- Five-way port through which a technician sets up a robot joint's controller. It is used a few times in the joint's life and carries signals only.
- It stands upright on a circuit board; the board's top is z = 0.
- Window in the cover above it: 5.2 × 9.4 mm, outer face at z 5.4. The socket may not stand out of it.
- Mating plug: contacts at 1 mm pitch; nose 1.7 × 5.5 mm, 3.2 mm long. The contact row lies 0.29 mm off the nose's middle.
- 1,000 a year.

With so little room and current, a small moulded housing with thin contacts is enough. A catalogue pattern brings its own tool, but the cavity's play and key below need a new core in it. PA6 insulates and fills thin walls well, but it melts at about 220 °C, and lead-free reflow soldering reaches about 245 °C. The housing is therefore of PA46, a reflow-grade polyamide, which melts at about 295 °C.

The body is 2.9 × 7 mm and leaves more than 1 mm to the window on every side. At 4.25 mm high it stays 1.15 mm below the cover's outer face, where nothing can knock it.

The cavity is 1.8 × 5.6 mm and 3.25 mm deep, over a 1 mm floor. That is deep enough for the nose and leaves it 0.05 mm on every side. A cavity of 1.7 × 5.5 mm is exactly as wide and long as the nose, and without play moulded parts can jam. The walls are 0.55 mm along the row and 0.7 mm at its ends.

Five flat contacts, 0.25 mm thick at 1 mm pitch, leave 0.75 mm between neighbours. They end 0.7 mm below the rim, so that the nose is guided before it meets them. The row is 0.29 mm off the middle, as in the plug. A reversed plug would sit 0.58 mm off it, but that alone doesn't keep its nose out: in a plain rectangular cavity it enters 0.7 mm and then presses on the contacts, which can bend. The cavity therefore has a key up to its rim: the two corners on the long side farther from the row are filled in by 0.4 × 0.4 mm. A reversed nose stops on them at the rim, and overlaps each by 0.35 mm, or by 0.3 mm when the play is all on one side. The plug's designer is asked to cut the nose's two corners on that side by 0.4 × 0.4 mm, over its whole length of 3.2 mm. A plug without these cuts doesn't go in either way round.

The part in CadQuery (millimetres):

```python
"""Setup socket, with a housing of PA46 for reflow. An upright JST socket; its row of pins runs along y."""

import cadquery as cq

SH_PITCH = 1
SH_ENDS = 3
SH_W = 2.9
SH_H = 4.25
PLAY = 0.1  # of the plug's nose in the cavity, each way
KEY = 0.4  # two corners of the cavity are filled in by this much, and the nose is cut to match
STANDING = (True, True, False)
ways = 5
pitch = SH_PITCH
ends = SH_ENDS
width = SH_W
height = SH_H

length = (ways - 1) * pitch + ends
cavity_w, cavity_l = width - 1.2 + PLAY, length - 2 * pitch + 0.5 + PLAY

cavity = (
    cq.Workplane("XY", origin=(0, 0, 1))
    .rect(cavity_w, cavity_l)
    .extrude(height - 1)
)
# the key, on the side farther from the contacts
keys = (
    cq.Workplane("XY", origin=(0, 0, 1))
    .pushPoints([(cavity_w / 2, side * cavity_l / 2) for side in (1, -1)])
    .rect(2 * KEY, 2 * KEY)
    .extrude(height - 1)
)
pins = (
    cq.Workplane("XY", origin=(-0.1 * width, 0, 0))
    .rarray(pitch, pitch, 1, ways)
    .rect(0.25 * width, 0.25)
    .extrude(height - 0.7)
)

socket = (
    cq.Workplane("XY")
    .box(width, length, height, centered=STANDING)
    .cut(cavity.cut(keys))
    .union(pins)
)

result = socket
```
